Under the steel top plate of a wood stove lies a loose sheet of ceramic fibre insulation. Four of these parts hold it up, two along each side.

- The board is 13 mm thick, weighs 620 g and is brittle. Its side edges are 238 mm from the stove's centreline.
- It needs about 2 mm of play in height.
- It must come out without tools: drawn 25 mm forward, it drops straight down past the supports. For this its edges have notches 22 mm deep and 24 mm long.
- The supports are fixed to the underside of the top plate, for good.
- Flue gas and flame surround them.
- 8,000 a year.

Each support carries only 1.5 N, so heat and handling set its size. It is an L of 3 mm mild steel S235, laser cut, bent, tumbled and welded under the top plate, then painted with the firebox.

The upright holds the foot's upper face 15 mm below the plate: 13 for the board and 2 for play. It stands 3 mm outside the board's edge, which keeps the brittle corner off the 3 mm bend radius.

The foot reaches 20 mm inward from the upright and so laps the board by 17 mm. It is also 20 mm wide. In the notch, 22 mm deep and 24 long, that leaves 5 mm at the tip and 2 mm at each side, enough for the board to drop past all four at once.

The part in CadQuery (millimetres):

```python
"""Board tab.

Z = 0 is the underside of the top plate. X = 0 is the upright's inner face,
241 mm from the stove's centreline, which lies towards -X.
"""

import cadquery as cq

STRAP = 3
BOARD_T = 13
BOARD_PLAY = 2
BOARD_TAB = 20

drop = BOARD_T + BOARD_PLAY

# A bent sheet; the inside radius is the sheet's thickness.
result = (
    cq.Workplane("XZ")
    .moveTo(0, 0)
    .lineTo(0, -drop + STRAP)
    .tangentArcPoint((-STRAP, -drop), relative=False)
    .lineTo(-BOARD_TAB, -drop)
    .lineTo(-BOARD_TAB, -drop - STRAP)
    .lineTo(-STRAP, -drop - STRAP)
    .tangentArcPoint((STRAP, -drop + STRAP), relative=False)
    .lineTo(STRAP, 0)
    .close()
    .extrude(BOARD_TAB / 2, both=True)
)
```
